The lubrication pump of a milling machine hangs beside one of its iron columns, where the operator can fill it. It needs a carrier on the column's rear face.

Take the column's centre line and its middle M8 thread as origin; "out" is toward the pump.

- Column: 72 to each side, with a milled face from 70 below to 70 above the origin. M8 threads at the origin, at 45 out, and at 40 in, 50 above and 50 below.
- Pump: 90 wide, its centre 158 out, on the carrier's front side. Two M5 screws from the front at 126 and 190 out, 57 up. They are driven without a spanner behind.
- Filled, it weighs about 2.5 kg, with its centre of mass some 60 in front of the carrier.
- Oil drips and coolant mist.
- One per machine, 120 machines a year.

Everything lies in one plane, so a flat plate is enough: 3 mm S235, laser-cut 270 x 133 and powder-coated. It needs no bends.

It reaches from 62 in to 208 out, and its height stays within the milled face. The pump's 25 N acts along the plate's stiff direction. Because the pump hangs in front, it also twists the plate with 25 · 60 = 1,500 N mm, which gives 3 · 1,500 / (133 · 3²) = 4 MPa.

Four 9 mm holes match the column's M8 threads. The two pump screws go into pressed-in M5 clinch nuts, so nobody has to hold a nut behind the plate.

The part in CadQuery (millimetres):

```python
"""Pump plate. Its x and z are the machine's, its y is its own.

The brief's origin is at x = -402, z = 930. Out is -x, up is +z, and y = 0 is the front face, which lies on the column.
"""

import cadquery as cq

CLEAR = {3: 3.4, 4: 4.5, 5: 5.5, 6: 6.6, 8: 9, 10: 11, 12: 13.5, 16: 17.5}
CLINCH = {4: 5.4, 5: 6.4}                # holes for self-clinching nuts
HEAVY = 3
BASE_TOP = 435
PAD_THICK = 22
CHOCK = 3                                # resin that is poured between the pads and the levelled castings
PAD_TOP = BASE_TOP + PAD_THICK + CHOCK
COLUMN_X = 402
COLUMN_PAD_BOLTS = [(-40, 420), (-40, 520), (0, 470), (45, 470)]
MAG_PLATE_XS, MAG_PLATE_ZS = (340, 880), (865, 995)
PUMP_X, PUMP_Z, PUMP_BOLTS = -560, 915, [(-32, 72), (32, 72)]

MAG_PLATE_BOLTS = [(COLUMN_X + x, PAD_TOP + z) for x, z in COLUMN_PAD_BOLTS]
PUMP_PLATE_BOLTS = [(-x, z) for x, z in MAG_PLATE_BOLTS]
PUMP_NUTS = [(PUMP_X + x, PUMP_Z + z) for x, z in PUMP_BOLTS]

x0, x1 = PUMP_X - 50, -MAG_PLATE_XS[0]
z0, z1 = MAG_PLATE_ZS[0], MAG_PLATE_ZS[1] + 3

plate = (
    cq.Workplane("XZ")
    .moveTo((x0 + x1) / 2, (z0 + z1) / 2)
    .rect(x1 - x0, z1 - z0)
    .extrude(-HEAVY)
    .edges("|Y")
    .fillet(5)
    .pushPoints(PUMP_PLATE_BOLTS)
    .circle(CLEAR[8] / 2)
    .cutThruAll()
    .pushPoints(PUMP_NUTS)
    .circle(CLINCH[5] / 2)
    .cutThruAll()
)

result = plate
```
